- A vacuum manifold pipe runs along the side of a lifter's beam. This part is the rear half of a clamp that holds it there.
- Datum: the pipe's axis, 30 mm from the beam's flat side. The pipe is 21.3 in diameter.
- The beam has two M6 threads, 17.5 above and below the axis. The screws come through a loose cap in front, which ends 1 mm short of the axis.
- Carriers slide along the beam behind the pipe. Their cheeks reach 9 mm out from the beam's side.
- At its last latch position a carrier's edge is 25 mm from the clamp's middle, and it needs at least 10 mm of travel beyond that.
- Two of the four clamps then stop a carrier that is pushed along by hand.
- Indoors, scale dust.
- 400 a year, four per lifter.

This block has to hold the pipe at a fixed distance from the beam and serve as a buffer for a sliding carrier. It is sawn from 30 x 20 bright flat in S235, 54 mm long, and its pipe seat is milled. The bright faces are flat enough to lie on the beam as they come.

The 30 mm depth puts the pipe's near side 30 − 10.65 = 19.35 mm off the beam, so the carriers' cheeks pass with about 10 mm to spare.

The seat is a full half round of 21.3 mm. As the cap ends 1 mm short, the screws squeeze the pipe and not block against block.

At 20 mm wide, the block's edge is 10 mm from its middle. A carrier can run 15 mm past its last latch position before it meets solid steel.

Two plain 6.6 mm holes let the M6 screws through to the beam, with 3.5 mm of steel left between hole and seat.

The model, in build123d:

```python
"""Pipe clamp base. The pipe's axis is x; y runs up and down the beam's side, which lies at z = 30."""

from build123d import *

CLEARANCE = {3: 3.4, 4: 4.5, 5: 5.5, 6: 6.6, 8: 9, 10: 11, 18: 19, 20: 21}
BEAM_W = 60
PIPE_D = 21.3
PIPE_Y = -60
CLAMP_W = 20
CLAMP_H = 54
CLAMP_SCREWS = 35
CLAMP_BASE = -PIPE_Y - BEAM_W / 2
UP = (Align.CENTER, Align.CENTER, Align.MIN)


def ring(outside, bore=0, plane=Plane.XY):
    with BuildSketch(plane) as section:
        Circle(outside / 2)
        if bore:
            Circle(bore / 2, mode=Mode.SUBTRACT)
    return section.sketch


def holes(d, places, plane=Plane.XY):
    with BuildSketch(plane) as pattern:
        with Locations(*places):
            Circle(d / 2)
    return pattern.sketch


gap = 0
depth = CLAMP_BASE

with BuildPart() as half:
    with Locations((0, 0, gap)):
        Box(CLAMP_W, CLAMP_H, depth, align=UP)
    extrude(ring(PIPE_D, 0, Plane.YZ), CLAMP_W, both=True, mode=Mode.SUBTRACT)
    extrude(holes(CLEARANCE[6], [(0, s * CLAMP_SCREWS / 2) for s in (-1, 1)]), gap + depth, mode=Mode.SUBTRACT)

result = half.part
```
